At the tip of each arm of a spraying drone, this part joins the motor to the arm and houses the motor's electronic drive. The datum is where the arm's axis meets the motor's, with x outward and z up. The arm is a 25 mm tube that ends at x = -52 and brings the leads.

The motor stands on top, with a 26 mm spigot 2 mm high, four M4 threads on a 35 mm circle at 45° to the arm, and phase leads that leave 29 mm to one side. Through the spigot hangs the turning end of its shaft, with a 13 mm washer and a screw that reach 7.2 mm below the motor's face. A separate round cover closes the underside with four M3 screws on a 69 mm circle. On it the drive, 54 mm across, and its plugs stand 22 mm above the joint. A navigation light with an M8 stem hangs at x = -46. Thrust reaches 77 N and torque 2.6 N m, in dust and spray mist; 400 are needed a year.

One milled piece of 6061-T6 does the work of clamp, housing and motor seat, so no further joint lies between the tube's clamp and the motor's seat. At 400 a year a casting tool would not pay, and the motor's face and pilot can be cut in one set-up.

The housing is 80 mm across and 31 mm high, with 2 mm walls and a 2.5 mm deck. That leaves 28.5 mm inside: 22 for drive and plugs, 7.2 - 2.5 = 4.7 for the shaft's turning end, which passes the open pilot bore and hangs lower than the motor's 4 mm screw heads, and 1.8 of air. No lead may lie between the plugs and the shaft's end. Of four 12 mm holes in the deck, three let cooling air through and one passes the phase leads.

The clamp holds 43 mm of tube. At its mouth thrust gives 77 x 0.095 = 7.3 N m. Two M3 screws close a 1.5 mm slit, which is sawn last so that the bore is cut round. A third M3 screw pegs the tube and keeps the motor upright if the clamp slips.

CAD program (FreeCAD, mm):

```python
"""Motor mount."""

import FreeCAD as App
import Part
from FreeCAD import Vector
from math import acos, cos, degrees, radians, sin, sqrt

PITCH = {2.5: 0.45, 3: 0.5, 4: 0.7, 5: 0.8, 8: 1.25}
CLEAR = {2.5: 2.9, 3: 3.4, 4: 4.5, 5: 5.5}
LEAD = 0.5
FIT = 0.1  # play of a tube in its milled clamp
SLIT = 1.5
SAW_D = 40  # the slits run out at the slitting saw's radius
ARM_D = 25
WIRE_BORE = 18
CLAMP_R, CLAMP_LUG, CLAMP_SCREW, CLAMP_BLEND = 15.5, (12, 21), 17.5, 5.5  # sleeve, lug's width and reach, screw line, fillet
SAW_OUT = 29.5
SEAT_D = 6.5
POD_R, POD_WALL, POD_DECK, NECK_TO, POD_TO, POD_SEAT = 40, 2, 2.5, -62, -95, -52
POD_LUG = -68
POD_SCREWS = (-73, -89)
POD_NOTCH = 6.5
POD_PIN_X = -57
LIGHT_X = -46
LIGHT_THREAD = 8
COVER_SCREW_R, POD_BOSS_R, POD_THREAD = 34.5, 4.5, 7
MOTOR_PILOT, MOTOR_SCREW_R, MOTOR_VENT = (26, 2), 17.5, (12, 29)
O = Vector(0, 0, 0)
X = Vector(1, 0, 0)
Y = Vector(0, 1, 0)
Z = Vector(0, 0, 1)


def turn(point, angle):
    a = radians(angle)
    return Vector(point[0] * cos(a) - point[1] * sin(a), point[0] * sin(a) + point[1] * cos(a), 0)


def ring_of(radius, count, start=0):
    return [turn((radius, 0), start + 360 * k / count) for k in range(count)]


def bore(at, way, d, depth, lead=0):
    hole = Part.makeCylinder(d / 2, depth, at, way)
    if lead:
        hole = hole.fuse(Part.makeCone(d / 2 + lead, d / 2, lead, at, way))
    return hole


def pilot_depth(m, thread):
    return thread + 3 * PITCH[m]


def tapped(at, way, m, thread):
    """A blind thread, with the tap drill's hole and point beyond it."""
    core, depth = (m - PITCH[m]) / 2, pilot_depth(m, thread)
    hole = Part.makeCylinder(m / 2, thread, at, way)
    drill = Part.makeCylinder(core, depth - thread, at + way * thread, way)
    point = Part.makeCone(core, 0, 0.6 * core, at + way * depth, way)
    return hole.multiFuse([drill, point])


def arc(start, through, end):
    return Part.Arc(start, through, end).toShape()


def fillet_arc(centre, start, end):
    """The short arc about centre from start to end."""
    middle = (start + end) * 0.5 - centre
    return arc(start, centre + middle * ((start - centre).Length / middle.Length), end)


def lugged(radius, lug, blend):
    """Section of a milled clamp: a sleeve with a lug toward +y."""
    half, reach = lug[0] / 2, lug[1]
    x = half + blend
    y = sqrt((radius + blend) ** 2 - x ** 2)
    k = radius / (radius + blend)
    outline = Part.makePolygon([
        Vector(-half, y, 0), Vector(-half, reach, 0), Vector(half, reach, 0), Vector(half, y, 0)])
    return Part.Face(Part.Wire([
        *outline.Edges,
        fillet_arc(Vector(x, y, 0), Vector(half, y, 0), Vector(k * x, k * y, 0)),
        arc(Vector(k * x, k * y, 0), Vector(0, -radius, 0), Vector(-k * x, k * y, 0)),
        fillet_arc(Vector(-x, y, 0), Vector(-k * x, k * y, 0), Vector(-half, y, 0)),
    ]))


def rounded_block(x, y, width, length, radius):
    """A block through the full height, with its upright edges rounded."""
    block = Part.makeBox(width, length, 2 * CLAMP_R, Vector(x, y, -CLAMP_R))
    return block.makeFillet(radius, [e for e in block.Edges if e.BoundBox.ZLength > CLAMP_R])


def drive_room():
    """Section of the room for the drive, around the bosses of the cover's screws."""
    radius = POD_R - POD_WALL
    inner, reach = radius - CLAMP_BLEND, POD_BOSS_R + CLAMP_BLEND
    swing = degrees(acos((COVER_SCREW_R ** 2 + inner ** 2 - reach ** 2) / (2 * COVER_SCREW_R * inner)))
    edges = []
    for angle in (45, 135, 225, 315):
        boss = turn((COVER_SCREW_R, 0), angle)
        before, after = turn((inner, 0), angle - swing), turn((inner, 0), angle + swing)
        a = turn((radius, 0), angle - swing)
        b = boss + (before - boss) * (POD_BOSS_R / reach)
        c = boss + (after - boss) * (POD_BOSS_R / reach)
        d = turn((radius, 0), angle + swing)
        edges += [
            fillet_arc(before, a, b),
            arc(b, turn((COVER_SCREW_R - POD_BOSS_R, 0), angle), c),
            fillet_arc(after, c, d),
            arc(d, turn((radius, 0), angle + 45), turn((radius, 0), angle + 90 - swing)),
        ]
    return Part.Face(Part.Wire(edges))


def saw_cut(start, end):
    """The slit that a slitting saw leaves between two places of its arbor, along x."""
    r = SAW_D / 2
    slot = Part.Face(Part.Wire([
        Part.LineSegment(start - Y * r, end - Y * r).toShape(),
        arc(end - Y * r, end + X * r, end + Y * r),
        Part.LineSegment(end + Y * r, start + Y * r).toShape(),
        arc(start + Y * r, start - X * r, start - Y * r),
    ]))
    return slot.translated(Z * (-SLIT / 2)).extrude(Z * SLIT)


COVER_SCREWS, MOTOR_SCREWS = ring_of(COVER_SCREW_R, 4, 45), ring_of(MOTOR_SCREW_R, 4, 45)
MOTOR_VENTS = ring_of(MOTOR_VENT[1], 4)

notch = sum(POD_SCREWS) / 2
plan = lugged(POD_R, (2 * CLAMP_R, -NECK_TO), CLAMP_BLEND).rotated(O, Z, 90)
pod = plan.translated(Z * -CLAMP_R).extrude(Z * (2 * CLAMP_R))
section = lugged(CLAMP_R, CLAMP_LUG, CLAMP_BLEND).rotated(O, Y, -90)
clamp = section.translated(X * NECK_TO).extrude(X * (POD_TO - NECK_TO))
mount = pod.fuse(clamp).removeSplitter()

cuts = [
    rounded_block(POD_LUG, CLAMP_R, CLAMP_R, CLAMP_R, CLAMP_BLEND),
    rounded_block(notch - POD_NOTCH / 2, CLAMP_R + 0.5, POD_NOTCH, CLAMP_R, POD_NOTCH / 2 - 0.05),
    drive_room().translated(Z * -CLAMP_R).extrude(Z * (2 * CLAMP_R - POD_DECK)),  # room for the drive
]
cuts += [bore(p, Z, CLEAR[4], CLAMP_R) for p in MOTOR_SCREWS]
cuts += [bore(p, Z, MOTOR_VENT[0], CLAMP_R) for p in MOTOR_VENTS]
cuts += [
    bore(Vector(0, 0, CLAMP_R), Z * -1, MOTOR_PILOT[0], POD_DECK, LEAD),
    bore(Vector(POD_TO, 0, 0), X, ARM_D + FIT, POD_SEAT - POD_TO, LEAD),
    bore(Vector(POD_SEAT, 0, 0), X, WIRE_BORE, -POD_SEAT - POD_R + 8),
    saw_cut(Vector(POD_TO - SAW_D, SAW_OUT, 0), Vector(notch, SAW_OUT, 0)),
]
for x in POD_SCREWS:
    cuts += [
        bore(Vector(x, CLAMP_SCREW, CLAMP_LUG[0] / 2), Z, SEAT_D, CLAMP_R),
        bore(Vector(x, CLAMP_SCREW, 0), Z, CLEAR[3], CLAMP_R),
        bore(Vector(x, CLAMP_SCREW, 0), Z * -1, 3, CLAMP_R),
    ]
cuts += [
    bore(Vector(POD_PIN_X, 0, 0), Z, 3, CLAMP_R),
    bore(Vector(LIGHT_X, 0, 0), Z * -1, LIGHT_THREAD, CLAMP_R),
]
cuts += [tapped(p - Z * CLAMP_R, Z, 3, POD_THREAD) for p in COVER_SCREWS]
for tool in cuts:
    mount = mount.cut(tool)

result = mount.removeSplitter()
Part.show(result)
```
